In a robot's wrist, a cross shaft passes through a cast cheek with a bevel gear inside and a belt wheel outside, and it must go in and come out as a unit with its bearings. Measure inward from the cheek's outer face. The cheek has a recess 63 mm wide and 4 mm deep, then a 46 mm bore, with four M3 threads on a 54 mm circle in the recess floor. The shaft is 8 mm thick outside a shoulder at 15 mm; the gear's back is at 16 mm. It runs in two 608 bearings, 22 mm outside and 7 mm wide. The belt pulls with up to 96 N, 8.5 mm outside the face, at 3,200 rpm. A tensioner's foot slides on the cheek's face, as near as 25 mm to the axis. It turns on a pivot 37.6 mm from the axis, 25° round from one of the threads. Each of the 400 robots a year has one.

Between the cheek's face and the shaft's shoulder lie 15 mm, and two bearings take 14 of them. The remaining 1 mm is a land of 20 mm bore that stops both outer rings. Each bearing is pressed in from its own end, 0.011 mm tight.

That leaves the bearings' centres 8 mm apart. The belt pulls 20 mm from the inner one, so the outer carries 96 × 20 / 8 = 240 N. With a 3.45 kN rating this is about 15,000 hours at top speed, from belt pull alone.

I turn the housing from 6061-T6 bar. Its 45.96 mm body centres in the cheek, and a 62 mm flange takes the four screws. The flange is 3.5 mm thick and so lies 0.5 mm below the cheek's face, and the tensioner's foot passes over it. The screws' heads, 5.5 mm wide, stand 2.5 mm above the face, but the nearest is centred 17.5 mm from the tensioner's pivot. The foot reaches 37.6 − 25 = 12.6 mm from there, and so clears the head by 17.5 − 12.6 − 2.75, about 2 mm. Only a 30 mm collar rises flush with the face, to hold the outer bearing over its full width.

The part in build123d (millimetres):

```python
"""Bearing cartridge. z runs outward along the shaft; the cheek's outer face is at z = 54 (FORK_HALF)."""

import math
from collections import namedtuple
from build123d import *

PITCH = {3: 0.5, 4: 0.7, 5: 0.8, 6: 1, 8: 1.25, 10: 1.5, 12: 1.75, 14: 2, 16: 2}
CLEARANCE = {3: 3.4, 4: 4.5, 5: 5.5, 6: 6.6, 8: 9, 10: 11, 14: 15.5, 16: 18}
DRILL_POINT = 140
LEAD_IN = 0.5  # chamfer on seats, spigots and shaft ends
SLIP = 0.04  # a spigot is this much under its bore
BEARING_TIGHT = 0.011


def top(z, x=0, y=0):
    return Plane((x, y, z), (1, 0, 0), (0, 0, 1))


def polar(r, angle):
    return r * math.cos(math.radians(angle)), r * math.sin(math.radians(angle))


def bolt_circle(d, count, start=0):
    return [polar(d / 2, start + k * 360 / count) for k in range(count)]


Holes = namedtuple("Holes", "kind at spots d depth pitch", defaults=(None,))


def pilot_drill(holes):
    """Diameter and depth of the drill that goes before a tap or reamer."""
    if holes.kind == "tap":
        pitch = holes.pitch or PITCH[holes.d]
        return round(holes.d - pitch + 0.001, 1), holes.depth + 2 * pitch
    return (round(holes.d - 0.2, 1), holes.depth + 0.55) if holes.kind == "ream" else (holes.d, holes.depth)


def half_section(points, at=Plane.XY):
    """A closed outline of (radius, height) or (radius, height, corner radius) about the plane's normal."""
    with BuildSketch(Plane(at.origin, at.x_dir, -at.y_dir)) as half:
        add(outline(points))
    return half.sketch


def outline(points, at=Plane.XY):
    """A polygon; a third number rounds its corner."""
    turning = sum(a[0] * b[1] - b[0] * a[1] for a, b in zip(points, [*points[1:], points[0]]))
    with BuildSketch(at) as shape:
        Polygon(*[p[:2] for p in (points if turning > 0 else points[::-1])], align=None)
        for p in points:
            if len(p) > 2:
                fillet(shape.vertices().sort_by_distance((*p[:2], 0))[0], p[2])
    return shape.sketch


def spin(points, at=Plane.XY, mode=Mode.ADD):
    revolve(half_section(points, at), Axis(at.origin, at.z_dir), mode=mode)


def sink(*groups):
    """Cuts groups of holes in the part being built."""
    tools = []
    for holes in groups:
        r, depth = holes.d / 2, holes.depth
        if holes.kind in ("flat", "pocket"):
            wall = [(r, 0), (r, -depth), (0, -depth)]
        elif holes.kind == "seat":
            wall = [(r + LEAD_IN, 0), (r, -LEAD_IN), (r, -depth), (0, -depth)]
        else:
            d, deep = pilot_drill(holes)
            step = [(r, -depth), (d / 2, -depth)] if d < holes.d else []
            wall = [(r, 0), *step, (d / 2, -deep), (0, -deep - d / 2 / math.tan(math.radians(DRILL_POINT / 2)))]
        tool = Solid.revolve(half_section([(0, 0), *wall]).face(), 360, Axis.Z)
        tools += [tool.moved(place) for place in places(holes)]
    add(tools, mode=Mode.SUBTRACT)


def places(holes, above=0):
    return [holes.at.location * Pos(u, v, above) for u, v in holes.spots]


FORK_HALF = 54
BEARINGS = {"688": (8, 16, 5), "608": (8, 22, 7), "6001": (12, 28, 8), "6802": (15, 24, 5), "6805": (25, 37, 7), "6810": (50, 65, 7), "6902": (15, 28, 7)}  # all sealed on both sides, 2RS


def clear_holes(at, spots, screw, depth):
    return Holes("drill", at, spots, CLEARANCE[screw], depth + 1)


Turned = namedtuple("Turned", "outside inside", defaults=((),))
EDGE = 0.3  # broken edge on turned pieces


def stepped(steps, way):
    """The points of a stepped outside (way 1) or bore (way -1), with its exposed edges broken. A cone joins two steps that lie apart."""
    points = []
    for k, (d, z0, z1) in enumerate(steps):
        free = [not 0 <= i < len(steps) or way * (d - steps[i][0]) > 4 * EDGE and z in steps[i][1:] for i, z in ((k - 1, z0), (k + 1, z1))]
        points += [(d / 2 - way * EDGE, z0), (d / 2, z0 + EDGE)] if free[0] else [(d / 2, z0)]
        points += [(d / 2, z1 - EDGE), (d / 2 - way * EDGE, z1)] if free[1] else [(d / 2, z1)]
    return points


def turn(piece):
    bore = stepped(piece.inside, -1) or [(0, piece.outside[0][1]), (0, piece.outside[-1][2])]
    spin(stepped(piece.outside, 1) + bore[::-1])


_, CROSS_SEAT, CROSS_WIDTH = BEARINGS["608"]
A5_BEARING, A6_BEARING, OUTER_BEARING = 39, 26, FORK_HALF - CROSS_WIDTH  # where the inner bearing begins in this housing, where it does in a longer one, and where the outer bearing begins in both
A5_SEATS, A6_SEATS = ([(CROSS_SEAT - BEARING_TIGHT, z, z + CROSS_WIDTH), (20, z + CROSS_WIDTH, OUTER_BEARING), (CROSS_SEAT - BEARING_TIGHT, OUTER_BEARING, FORK_HALF)] for z in (A5_BEARING, A6_BEARING))
CARTRIDGE_D, CARTRIDGE_FLANGE = 46, 62
CARTRIDGE_HUB, CARTRIDGE_FACE = 30, FORK_HALF - 0.5  # the flange lies below the cheek's face, so that the tensioner's foot swings over it
CARTRIDGE = Turned([(CARTRIDGE_D - SLIP, A5_BEARING, FORK_HALF - 4), (CARTRIDGE_FLANGE, FORK_HALF - 4, CARTRIDGE_FACE), (CARTRIDGE_HUB, CARTRIDGE_FACE, FORK_HALF)], A5_SEATS)
CARTRIDGE_HOLES = clear_holes(top(CARTRIDGE_FACE), bolt_circle(54, 4), 3, 4)
sizes = CARTRIDGE

with BuildPart() as housing:
    turn(sizes)
    sink(CARTRIDGE_HOLES)

result = housing.part
```
